We need 2400 panels a year, 1800 silver and 600 white, to hide the screws in the covers of a robot arm. Each lies in a recess with a flat floor, inside a ring 2.8 mm high whose inner outline is |x|^2.7 + |y|^2.7 = 68^2.7, in mm from the centre. From the floor a moulding stub of 4.5 mm diameter rises 2.5 mm at the centre. Four screw wells of 7.2 mm diameter lie at x = ±36, y = ±44. At the middle of each side a pocket in the floor, 9 mm long and 0.7 mm deep, reaches 2 mm in from the ring, to take what is left of the panel's gate. The panel is held by sealing tape on the floor, must keep out hose water, and is peeled off for service. People lean on it, it may face any way, and the room is at 0 to 50 °C.

The visible face wants an even colour without paint, so I mould it in PC-ABS. The outline follows the ring at 67.85 mm to the flats, which leaves 0.15 mm all round.

A flat panel level with the ring would have its underside 0.6 mm above the floor and hit the 2.5 mm stub. I dome it by 8 mm: the edge is 2.5 mm high and the middle about 10.5. The underside is then some 8 mm up at the centre, well clear of the stub. The dome also stiffens a span of 128 mm against a leaning hand, and sheds water. The wall is 2.2 mm, measured upright.

Round the edge the underside comes down to a flat land 4 mm wide for the tape. Its inner edge passes outside the screw wells, so the tape makes an unbroken ring. The floor's pockets reach under the outer 1.85 mm of the land. The tape is therefore 2 mm wide and follows the inner edge, where the floor is whole, and the gate sits on the land over a pocket.

A plain edge couldn't be peeled off: it is lower than the ring, and no blade enters a gap of 0.15 mm. The edge therefore has a notch at the middle of the side at -x, 6 mm wide and 1 mm deep; the gate takes another side. Below, up to 1.5 mm from the underside, the notch is 1.8 mm deep. That leaves a lip of 0.8 mm, and stays 0.2 mm outside the tape. The ring would hold a straight blade too steep to lift well, so the tool is a hook, 0.5 mm thick and 1 mm across its tip. It goes down the 1.15 mm between ring and lip, catches 0.5 mm of the lip and pulls the edge up. The notch's upper step opens upward and its lower one downward, so the mould needs no slide.

The model, in build123d:

```python
"""Large panel. The domed panel that hides a cap's screws."""

import math
from build123d import *

class Sizes:
    """A set of named sizes."""

    def __init__(self, name, half, dome, cap_plastic):
        self.name, self.half, self.dome, self.cap_plastic = name, half, dome, cap_plastic


LARGE_PANEL = Sizes(name="Large", half=70, dome=8, cap_plastic="PBT-GF30")  # half: to the middle of the trim ring
PANEL_FULLNESS = 2.7  # exponent of the rounded square
TRIM_WIDTH = 4
TRIM_DEPTH = 2.5
PANEL_WALL = 2.2
NOTCH_WIDTH, NOTCH_DEPTH = 6, 1  # in the edge, for the hook that lifts the panel
LIP_DEPTH, LIP_Z = 1.8, 1.5  # the notch is this deep below the lip, whose underside lies at this height


def circle_of(pcd, count, start=0):
    """x, y of evenly spaced points on a circle of diameter pcd."""
    angles = [math.radians(start + 360 * k / count) for k in range(count)]
    return [(pcd / 2 * math.cos(a), pcd / 2 * math.sin(a)) for a in angles]


def loop(points):
    """A smooth closed outline through evenly spaced points."""
    return Wire([Edge.make_spline([Vector(p) for p in points], periodic=True, parameters=list(range(len(points) + 1)))])


RAYS = circle_of(2, 32)


def rounded_square(half):
    return [half / (abs(c) ** PANEL_FULLNESS + abs(s) ** PANEL_FULLNESS) ** (1 / PANEL_FULLNESS) for c, s in RAYS]


def outline(radii, z):
    return Face(loop([(r * c, r * s, z) for r, (c, s) in zip(radii, RAYS)]))


def panel_dome(panel, inside=False):
    """The panel as a solid, or the hollow under it, which leaves a land for the adhesive."""
    half = panel.half - TRIM_WIDTH / 2 - 0.15
    first, drop = (1 - 4 / half, PANEL_WALL) if inside else (1, 0)
    levels = [(first * f, TRIM_DEPTH - drop + panel.dome * (1 - (first * f) ** 2)) for f in (1, 0.8, 0.6, 0.4, 0.2, 0.05)]
    with BuildPart(mode=Mode.PRIVATE) as dome:
        loft([outline(rounded_square(half * f), z) for f, z in levels])
        extrude(dome.faces().filter_by(Plane.XY).sort_by(Axis.Z)[0], levels[0][1], dir=(0, 0, -1))
    return dome.part


panel = LARGE_PANEL

with BuildPart() as shell:
    add(panel_dome(panel))
    add(panel_dome(panel, inside=True), mode=Mode.SUBTRACT)
    with Locations((TRIM_WIDTH / 2 + 0.15 - panel.half, 0, 0)):  # middle of the edge at -X; half of each box lies in the panel
        Box(2 * NOTCH_DEPTH, NOTCH_WIDTH, 2 * (TRIM_DEPTH + 1), mode=Mode.SUBTRACT)
        Box(2 * LIP_DEPTH, NOTCH_WIDTH, 2 * LIP_Z, mode=Mode.SUBTRACT)

result = shell.part
```
